- Stands between a robot's tool adapter and a small air gripper, and brings the gripper its air.
- Datum: the adapter's top face, 46 mm across. It has a 20 mm recess 3.5 mm deep, an M8 thread in its centre, and a 4 mm dowel that stands 4.2 mm proud at 15 mm radius, 0°.
- The adapter is already screwed down when this part goes on.
- The gripper's base lies at 55 mm. It is 45 mm across, with a spigot of 19.95 mm, 3 mm long. Three M3 screws on a 17 mm radius, at 95, 215 and 335°, stand out 6 mm.
- Its two air ports are at 14 mm radius, at 0 and 30°, each sealed by a 3 by 1.5 mm O-ring.
- Air at 6 bar arrives through two M5 fittings with 4 mm of thread and 8 mm bodies.
- A person may push the finger tips sideways with 150 N, 118 mm above the datum.
- 4,000 a year.

One M8 screw down the middle holds the part, so nothing shows outside and a straight key reaches it. A 20 mm bore from the top leads to the screw's seat 11 mm above the datum, and the same bore centres the gripper's spigot. The push gives 150 × 0.118 = 17.7 N m. The foot bears on a ring of 21.5 mm outer and 10.5 mm inner radius. To stop its far edge lifting takes 4 × 17.7 × 0.0215 / (0.0215² + 0.0105²), about 2,700 N, still a small part of what an M8 gives.

Below, a 19.95 mm register centres the column, and a 4.1 mm hole over the dowel sets its angle.

Two 3 mm air ways run 40 mm down from the top, with 2.5 mm of wall to the bore. Each meets an M5 inlet from the side at 17 mm height, on a flat 10 mm spot face for the fitting. O-ring seats are 1.2 mm deep.

Being round, it is turned from 6061-T6, drilled and anodised. The outside is a cone from 44 to about 51 mm, drilled only for the two air inlets. Nothing else is fixed to it, and five spare 2.5 mm holes there would mean drilling 20,000 a year for no use.

The model, in build123d:

```python
"""Gripper column. A smooth cone. One screw down its bore holds it on the adapter, whose four screws are tightened before it goes on.
The datum, the adapter's top face, lies at z = 15."""

from math import cos, radians, sin
from build123d import *

PITCH = {2: 0.4, 3: 0.5, 4: 0.7, 5: 0.8, 6: 1, 8: 1.25}
TAP_DRILL = {2: 1.6, 3: 2.5, 4: 3.3, 5: 4.2, 6: 5, 8: 6.8}
CLEAR = {2: 2.4, 3: 3.4, 4: 4.5, 5: 5.5, 6: 6.6, 8: 9}
SLIP = 0.025
LEAD_IN = 0.5
CORD, CORD_ROOM = 1.5, 1.2  # O-rings


def spaced(count, start=0):
    return [start + k * 360 / count for k in range(count)]


ADAPTER_H = 15
COLUMN_R, COLUMN_BELLY, COLUMN_END, COLUMN_SEAT = 22, 25.5, 70, 26
REGISTER_R, REGISTER_H, COLUMN_DOWEL_R = 10, 3, 15
AIR_Z, AIR_R, AIR_SEAT, AIR_D, AIR_ANGLES = 32, 14, 22, 3, (0, 30)
COLUMN_TURN = 180  # the dowel's hole lies at 180 less this
GRIPPER_R = 22.5
GRIPPER_RING = 17
GRIPPER_SCREW_ANGLES = spaced(3, 95)
UP = (Align.CENTER, Align.CENTER, Align.MIN)
DOWN = (Align.CENTER, Align.CENTER, Align.MAX)


def polar(r, angle, z=0):
    return (r * cos(radians(angle)), r * sin(radians(angle)), z)


def around(r, angles, z=0):
    """Places on a circle, each with its x pointing outward."""
    return [Rot(0, 0, a) * Pos(r, 0, z) for a in angles]


def half_section(*corners):
    """The half section of a round piece. A corner is (r, z), (r, z, chamfer) or (r, z, 0, radius)."""
    with BuildSketch(Plane.XZ) as sketch:
        Polygon(*[c[:2] for c in corners], align=None)
        for r, z, *edge in corners:
            if edge and edge[0]:
                chamfer(sketch.vertices().sort_by_distance((r, z))[0], edge[0])
            elif edge:
                fillet(sketch.vertices().sort_by_distance((r, z))[0], edge[1])
    return sketch.sketch


def tapped(m, depth):
    """A blind tapped hole from z = 0 down; the drill goes two pitches further."""
    with BuildPart() as hole:
        Cylinder(m / 2, depth, align=DOWN)
        Cylinder(TAP_DRILL[m] / 2, depth + 2 * PITCH[m], align=DOWN)
    return hole.part


def gripper_column_section():
    nose, register = ADAPTER_H - REGISTER_H, REGISTER_R - SLIP
    return half_section((CLEAR[8] / 2, nose), (register, nose, LEAD_IN), (register, ADAPTER_H), (COLUMN_R, ADAPTER_H, LEAD_IN),
                        (COLUMN_BELLY, COLUMN_END - 11), (COLUMN_BELLY, COLUMN_END - 6.5, 0, 8), (GRIPPER_R + 0.5, COLUMN_END),
                        (REGISTER_R, COLUMN_END, LEAD_IN), (REGISTER_R, COLUMN_SEAT), (CLEAR[8] / 2, COLUMN_SEAT))


AIR_INLET = Pos(AIR_SEAT, 0, AIR_Z) * Rot(0, 90, 0)


with BuildPart() as column:
    revolve(gripper_column_section(), Axis.Z)
    with Locations(*around(GRIPPER_RING, GRIPPER_SCREW_ANGLES, COLUMN_END)):
        add(tapped(3, 7), mode=Mode.SUBTRACT)
    with Locations(polar(COLUMN_DOWEL_R, 180 - COLUMN_TURN, ADAPTER_H)):
        Cylinder(4.1 / 2, 5, align=UP, mode=Mode.SUBTRACT)
    with Locations(*around(AIR_R, AIR_ANGLES, COLUMN_END)):  # air ways to the gripper's base, with O-ring seats
        Cylinder(AIR_D / 2, COLUMN_END - AIR_Z + 2, align=DOWN, mode=Mode.SUBTRACT)
        Cylinder(AIR_D / 2 + CORD, CORD_ROOM, align=DOWN, mode=Mode.SUBTRACT)
    with Locations(*[turn * AIR_INLET for turn in around(0, AIR_ANGLES)]):
        add(tapped(5, 6.5), mode=Mode.SUBTRACT)
        Cylinder(5, 4, align=UP, mode=Mode.SUBTRACT)

result = column.part
```
